- Joins a drive rod's ball end to the forked crank that turns a transfer switch's upper contact shaft.
- Measured from the fork's middle: two 3 mm cheeks with reamed 10 mm holes, their inner faces at ±10.5 mm and their outer faces at ±13.5 mm.
- Between them sits the rod end's ball, 20 mm wide with a 10.05 mm bore.
- The crank swings 42° at each transfer. The pin is greased and may turn. It goes in from one side, must not work out either way, and must come out again for service.
- Load across the pin if the shaft jams while its contacts are shut: solenoid less spring, 4.6 − 1.8 = 2.8 kN, gives 2800 × 2 × 0.075 × sin 34° = 235 N·m; on the rod's 46 mm lever, 5.1 kN. An estimate to be tested.
- Indoor air, 1,000 transfers.
- 150 needed a year.

A plain pin held by a clip at each end can be pushed in from either side and taken out again, so it needs no head. It is turned from stainless steel 304 bar and ground to 9.94 mm, which leaves 0.06 mm in the crank's holes. Stainless needs no plating, so the ground size is the final size.

The ball spreads its load over 20 mm, and the cheeks' middles are 24 mm apart. Bending is therefore 5100 / 2 × (12 − 5) = 18 N·m, or about 185 MPa on this diameter, below the yield of even soft 304.

Each clip groove is 9 mm in diameter and 1.15 mm wide. It starts 0.2 mm outside the cheek, so that the clips don't pinch the fork. The pin runs 4 mm past each cheek, 35 mm in all, which leaves a solid shoulder outside the groove. The ends are chamfered 0.6 mm to find the holes.

CAD program (CadQuery, mm):

```python
"""Normal clevis pin."""

import cadquery as cq

PIN_PLAY = 0.06
PIN_END = 4
CLIP_D = 9
CLIP_GROOVE = (0.2, 1.15)
NORMAL_BALL_X = -173
EMERGENCY_BALL_X = -146
CLEVIS_D = 10

CRANK_W = EMERGENCY_BALL_X - NORMAL_BALL_X
grip = CRANK_W / 2
d = CLEVIS_D

r, near, far, tip = (d - PIN_PLAY) / 2, grip + CLIP_GROOVE[0], grip + sum(CLIP_GROOVE), grip + PIN_END
end = [(r, near), (CLIP_D / 2, near), (CLIP_D / 2, far), (r, far), (r, tip - 0.6), (r - 0.6, tip), (0, tip)]

result = (
    cq.Workplane("XZ")
    .polyline([(a, -z) for a, z in end[::-1]] + end)
    .close()
    .revolve(360, (0, 0, 0), (0, 1, 0))
)
```
